A hardened M4 × 0.7 screw drives this nut 4.4 mm back and forth, and the nut pulls two forked links that close a gripper's fingers. Taking the screw's axis and the line of the link pins as datum, the 2 mm pins stand 3.6 mm to either side in forks 5.2 mm wide; a fixed groove 3 mm wide, its floor 6.1 mm below the axis, is there to stop rotation; and a limit switch waits ahead with its plunger 6.65 to 7.35 mm above the axis, behind a board slot 3.95 mm wide. The pull reaches 251 N and the torque 98 N mm; a collar comes within 2.45 mm behind the pins, the roof is 8.3 mm up, and 1,000 are needed a year.

The nut has three jobs besides its thread, and a cross-shaped section does them all. Two wings, 11 mm over both and 5 mm thick, carry the pins in the forks. A keel 2.85 mm wide runs in the groove and ends 0.1 mm above its floor. A fin of the same width rises 7.6 mm through the board's slot to press the switch.

It reaches only 1.9 mm behind the pins, because of the collar, and 3.1 mm ahead. That makes 5 mm of thread, or seven turns, of which 4.6 mm is engaged with the jaws shut. At 251 N the flanks then carry about 9 MPa.

I mill it from C360 brass, which cuts cleanly and runs well on hardened steel with grease. The pin bores are reamed to 2.03 mm; the wall between bore and thread is only 0.6 mm.

The part in OpenSCAD (millimetres):

```openscad
// Nut. The keel keeps it from turning, and the fin trips the limit switch

$fn = 96;

COVER_T = 1.52;  // stock sheet of 0.06 inch
LEAD_IN = 0.3;
RUN_D = 2.03;
DRILL_SINK = 118;  // a drill's point; it also makes the lead-ins beside a tall wall
FINGER_H = 9.6;
BLEND = 1;  // the wings' outside corners
NUT_PIN_X = 3.6;
NUT_W = 11;
NUT_H = 5;
NUT_BACK = 1.9;  // from its pins
NUT_FRONT = 3.1;
KEEL_W = 2.85;
KEEL_GAP = 0.1;
FIN_H = 7.6;
FLOOR_T = 1.3;
GROOVE_DEEP = 0.7;
DECK_T = 1.9;  // the thick rear of the floor, which holds the pivots and on which the fingers stand
THREAD_D = 4;
FLOOR_Z = COVER_T + FLOOR_T;
AXIS_Z = COVER_T + DECK_T + FINGER_H / 2;
GROOVE_Z = FLOOR_Z - GROOVE_DEEP;
KEEL_H = AXIS_Z - GROOVE_Z - KEEL_GAP;
eps = 0.01;

// An outline from the nut's front to its back, with corners of radius r.
module rounded(w, r) {
    hull()
        for (x = [-w / 2 + r, w / 2 - r], y = [-NUT_FRONT + r, NUT_BACK - r])
            translate([x, y]) circle(r);
}

module nut_outline() {
    rounded(NUT_W, BLEND);
}

module keel_outline() {
    rounded(KEEL_W, KEEL_W / 2);
}

// A through hole for a pin, with a lead-in at the nut's top.
module pin_hole() {
    sink = LEAD_IN / tan(DRILL_SINK / 2);
    cylinder(h = NUT_H + 2 * eps, d = RUN_D, center = true);
    translate([0, 0, NUT_H / 2 - sink])
        cylinder(h = sink + eps, r1 = RUN_D / 2,
                 r2 = RUN_D / 2 + LEAD_IN + eps * tan(DRILL_SINK / 2));
}

module nut() {
    difference() {
        union() {
            linear_extrude(NUT_H, center = true) nut_outline();
            translate([0, 0, -KEEL_H])
                linear_extrude(KEEL_H + FIN_H) keel_outline();
        }
        for (x = [-NUT_PIN_X, NUT_PIN_X])
            translate([x, 0, 0]) pin_hole();
        translate([0, NUT_BACK + eps, 0])
            rotate([90, 0, 0])
                cylinder(h = NUT_BACK + NUT_FRONT + 2 * eps, d = THREAD_D);
    }
}

nut();
```
